- Stiffens the thin rim of a copper vapour chamber, so that six sprung screws can press a cooler onto a processor.
- Datum: centre of the rim's flat underside; x across, y along.
- Rim: 103.6 x 120 mm, 1.5 thick. It tolerates soldering heat, but not brazing.
- A pedestal passes down through the part. At the rim it reaches x ±38.5 up to y ±42.5, and x ±19.5 up to y ±52.5. It narrows downwards.
- A fill tube, 4 wide and 1 deep, reaches y = 54 on one end.
- Screw shanks: 5 mm at (±25, ±53.8), 5.6 mm at (±45.35, 0).
- Load: 178 N down at each end screw, 242 N at each middle one. Loose screws pull up on the underside with up to 42 N, through clips 8.3 and 9.5 across.
- The processor's lid lies 3.6 below the datum; stay 0.5 above its level.
- 20,000 a year.

The rim is soft copper, so the stiffness must come from this part, in at most 3.1 mm of height. I take C45 steel, 2.5 thick, which ends 1.1 mm above the level of the processor's lid. Hardening to 42 HRC doesn't make it stiffer, but it lets the frame spring back after loading.

It has the rim's outline and is soldered to it, so the two bend together. Nickel plating takes the solder and keeps off rust; it is baked afterwards because hard steel can turn brittle in plating.

The window follows the pedestal with 0.5 mm of play and has a small bay for the fill tube. Screw holes are 0.6 over their shanks, at 5.6 and 6.2, and still leave the clips a full seat.

At this volume I pierce and blank it from strip. The narrowest web, between a middle hole and the window, is 3.25 mm, wider than the sheet is thick, and all the window's corners are rounded.

The model, in FreeCAD:

```python
"""Frame. Here z = 0 is its own underside; its top, at z = 2.5, lies against the rim's underside, the brief's datum."""

import FreeCAD as App
import Part
from FreeCAD import Vector

WIDTH, LENGTH, CORNER_R = 103.6, 120, 2
END_X, END_Y, MIDDLE_X = 25, 53.8, 45.35  # studs of socket SP7
END_SPOTS = [(-END_X, END_Y), (END_X, -END_Y), (END_X, END_Y), (-END_X, -END_Y)]  # in the order of tightening
MIDDLE_SPOTS = [(-MIDDLE_X, 0), (MIDDLE_X, 0)]
FRAME_T = 2.5
WINDOW = [(39, 43, 4), (20, 43, 3), (20, 53, 5)]  # a quarter of the frame's window
FILL_W, FILL_L = 4, 1.5  # the chamber's pinched fill tube
END = dict(head=9, head_h=1.5, shoulder=5.6, shank=5, groove=4.5, clip=8.3, thread=3.5, pitch=0.6, outer=9.4, wire=1.7, coils=5.5, fitted=19.8, free=21.05)
MIDDLE = dict(head=10.5, head_h=2.4, shoulder=6.3, shank=5.6, groove=5, clip=9.5, thread=4, pitch=0.7, outer=10.7, wire=2, coils=4.75, fitted=20.6, free=21.25)
HOLE_PLAY = 0.6


def flipped(corners, sx, sy):
    """Corners mirrored or turned half round, in the same sense of travel."""
    return [(sx * x, sy * y, r) for x, y, r in corners][::sx * sy]


def four_quarters(corners):
    return corners + flipped(corners, -1, 1) + flipped(corners, -1, -1) + flipped(corners, 1, -1)


def rounded(corners, height):
    """The prism within corners."""
    points = [Vector(x, y, 0) for x, y, r in corners]
    body = Part.Face(Part.makePolygon(points + points[:1])).extrude(Vector(0, 0, height))
    for x, y, r in corners:
        middle = Vector(x, y, height / 2)
        edge = min(body.Edges, key=lambda e: e.CenterOfMass.distanceToPoint(middle))
        body = body.makeFillet(r, [edge])
    return body


def window_corners():
    y, x = WINDOW[-1][1], FILL_W / 2 + 2
    corners = four_quarters(WINDOW)
    return corners[:3] + [(x + 1, y, 1.5), (x - 1, y + FILL_L, 1.5), (1 - x, y + FILL_L, 1.5), (-x - 1, y, 1.5)] + corners[3:]


def holes(spots, diameter):
    return [Part.makeCylinder(diameter / 2, FRAME_T, Vector(x, y, 0)) for x, y in spots]


frame = rounded(four_quarters([(WIDTH / 2, LENGTH / 2, CORNER_R)]), FRAME_T)
frame = frame.cut(rounded(window_corners(), FRAME_T))
frame = frame.cut(holes(END_SPOTS, END["shank"] + HOLE_PLAY) + holes(MIDDLE_SPOTS, MIDDLE["shank"] + HOLE_PLAY))

result = frame
Part.show(result)
```
